At each end of an aircraft's centre wing, the leading edge is cut back 100 mm to make room for a boom, and the cut end of the wing needs a wall there, which need not be tight. Seen from the front, with the boom's centre and the wing's chord line as datum, two 6 mm ribs stand behind the opening with their outer faces at ±35 mm and their front edges 103.1 mm behind the leading edge. The skins' insides lie 25.3 mm below and 56.9 mm above the chord line. Air presses on it with only a few newtons; rain reaches it. The yearly number is 80.

With so little load, the job is to back the cut end and tie the ribs' front edges together. A flat plate does both, so I laser-cut it from 3 mm birch plywood and varnish it against the rain.

It is 70 mm wide, level with the ribs' outer faces, and laps the full 6 mm front edge of each rib. Those two laps and the lower edge are its glue faces. It fills the 3 mm between the cut edge of the skins and the ribs, and is about 82 mm high, with 0.1 mm left for glue at the lower skin.

A rounded window, 34 × 28 mm, is cut above the chord line. It leaves 18 mm of wood at each side, so the laps on the ribs stay whole.

The part in FreeCAD (millimetres):

```python
"""Boom notch wall."""

import FreeCAD as App
import Part
from FreeCAD import Vector

SKIN = 0.5
PLY = 3
BOND = 0.1
CHORD = 590
UNDER_SLOPE = 0.052
WING_UPPER = [(0, 0), (0, 0.055), (0.14, 0.113), (0.35, 0.113), (0.58, 0.113), (0.8, 0.062), (1, 0)]
WING_LOWER = [(0, 0), (0, 0.032), *[(s, UNDER_SLOPE * (1 - s)) for s in (0.07, 0.17, 1)]]
NOTCH_Y = -100  # the leading edge is cut back to here for the fuselage and the booms
BOOM_HALF = 35


def bezier(points, t):
    while len(points) > 1:
        points = [[u + (v - u) * t for u, v in zip(a, b)] for a, b in zip(points, points[1:])]
    return points[0]


def bezier_at(points, first):
    """The point of a curve whose first coordinate is the given one."""
    low, high = (0, 1) if points[0][0] < points[-1][0] else (1, 0)
    for _ in range(40):
        middle = (low + high) / 2
        low, high = (middle, high) if bezier(points, middle)[0] < first else (low, middle)
    return bezier(points, low)


def runs(points):
    """Control points in runs of four (a cubic), with a straight at the end if two are left."""
    return [points[k:k + 4] for k in range(0, len(points) - 1, 3)]


def half_foil(shape, nose, chord):
    """Half an aerofoil, the inside of its skin."""
    return [(nose - SKIN - s * (chord - SKIN), t * (chord - SKIN)) for s, t in shape]


def foil_height(points, y):
    return next(bezier_at(run, y)[1] for run in runs(points) if y >= run[-1][0] - 1e-6)


def window(y, z, length, height, radius):
    """A cutter with rounded corners, longer than the ply is thick."""
    box = Part.makeBox(length, height, 2 * PLY, Vector(y - length / 2, z - height / 2, -PLY))
    corners = [e for e in box.Edges if e.BoundBox.ZLength > PLY]
    return box.makeFillet(radius, corners)


def strip(x, low, top, thickness=PLY, windows=()):
    """A web between the skins, drawn in (x, z)."""
    part = Part.makeBox(x[1] - x[0], top - low, thickness, Vector(x[0], low, -thickness / 2))
    for cutter in windows:
        part = part.cut(cutter)
    return part


def wing_inside(y, nose=0, chord=CHORD):
    """Lowest and highest z of a web at y."""
    return BOND - foil_height(half_foil(WING_LOWER, nose, chord), y), foil_height(half_foil(WING_UPPER, nose, chord), y) - BOND


x = (-BOOM_HALF, BOOM_HALF)
windows = [window(0, 28, 34, 28, 6)]

result = strip(x, wing_inside(NOTCH_Y - PLY)[0], wing_inside(NOTCH_Y)[1] + BOND, windows=windows)
Part.show(result)
```
